- Carries a small belt conveyor above a machine's deck plate, and one post of its guard.
- Datum: deck top, on the bar's centre line, at the plane where the conveyor's leg seats. x runs away from the conveyor, y across, z up.
- Deck: M8 threads at x = 40 and 305, y = 0.
- Conveyor leg: a 10 mm plate standing against x = 0. It has 9 mm holes at y = ±15, z = 15, and 5 mm dowel holes at (y −24, z 7) and (y 24, z 23).
- Guard post: 16 mm square, foot at z = 30, M6 thread in its foot at x = 105, y = 20.
- Room: y from −38 (a cable seal) to +30 (the deck's edge).
- Load: 3 kg of conveyor, centred 48 mm outside x = 0, plus 20 N downward on its belt. The belt must come back level after removal.
- Indoors, wiped damp. 60 a year.

The conveyor hangs outside the bar's end, so that end has to be square, stiff and repeatable. I take 60 × 30 mm aluminium flat bar, 335 mm long, sawn and then machined. The load's moment is about 50 N × 48 mm = 2.4 N m, which is little for this section.

Two M8 screws go down into the deck, with their heads sunk 8 mm. The end face has two M8 threads, 18 mm deep, for the leg. Two pressed 5 mm dowels do the locating. They sit diagonally, 51 mm apart, so the conveyor returns to the same height and angle and the screws only clamp.

The guard post is screwed from below. Its M6 head sits in a 15 mm deep counterbore, so the bar still lies flat on the deck and 15 mm of metal remains under the post. Anodising keeps the surface clean.

The part in OpenSCAD (millimetres):

```openscad
// Cross bar.

$fn = 96;
eps = 0.01;

DECK = 720;
PIN_PRESS = 0.02;  // a dowel's hole is reamed so much under size, and the hole that slips onto it so much over
LOCATOR_D = 5;
LOCATOR_IN = 11;
CROSS_BAR = [-90, 245, 150, 210, 30];  // x from, x to, y from, y to, height
CROSS_BAR_MID = (CROSS_BAR[2] + CROSS_BAR[3]) / 2;
CROSS_BAR_SCREWS = [-50, 215];
CROSS_BAR_ENDS = [-15, 15];
CROSS_BAR_PINS = [[-24, -8], [24, 8]];
GUARD_X = [-290, 7];
POST_W = 16;
POSTS = [[-70, DECK], [200, DECK + CROSS_BAR[4]]];  // y, foot
PITCH = [[3, 0.5], [4, 0.7], [5, 0.8], [6, 1], [8, 1.25], [12, 1.75], [16, 2]];
CLEARANCE = [[3, 3.4], [4, 4.5], [5, 5.5], [6, 6.6], [8, 9], [16, 17]];
COUNTERBORE = [[4, 8], [5, 10], [6, 11], [8, 15]];

x0 = CROSS_BAR[0];
x1 = CROSS_BAR[1];
y0 = CROSS_BAR[2];
y1 = CROSS_BAR[3];
high = CROSS_BAR[4];

// Holes start at z = 0 and go up along z.
module drill(d, depth) {
    translate([0, 0, -eps])
        cylinder(d = d, h = depth + eps);
}

// A blind thread, with its tap drill three pitches deeper.
module tap(m, depth) {
    pitch = lookup(m, PITCH);
    drill(m, depth);
    drill(m - pitch, depth + round(3 * pitch + 0.4));
}

// Blind and reamed for a press fit, 2 mm deeper than the dowel goes.
module dowel_hole() {
    drill(LOCATOR_D - PIN_PRESS, LOCATOR_IN + 2);
}

module counterbore(m, depth, sink) {
    drill(lookup(m, CLEARANCE), depth + eps);
    drill(lookup(m, COUNTERBORE), sink);
}

difference() {
    translate([0, (y0 - y1) / 2, 0])
        cube([x1 - x0, y1 - y0, high]);

    for (x = CROSS_BAR_SCREWS)
        translate([x - x0, 0, high])
            rotate([180, 0, 0])
                counterbore(8, high, 8);

    translate([GUARD_X[1] + POST_W / 2 - x0, POSTS[1][0] - CROSS_BAR_MID, 0])
        counterbore(6, high, 15);

    for (y = CROSS_BAR_ENDS)
        translate([0, y, high / 2])
            rotate([0, 90, 0])
                tap(8, 18);

    for (p = CROSS_BAR_PINS)
        translate([0, p[0], p[1] + high / 2])
            rotate([0, 90, 0])
                dowel_hole();
}
```
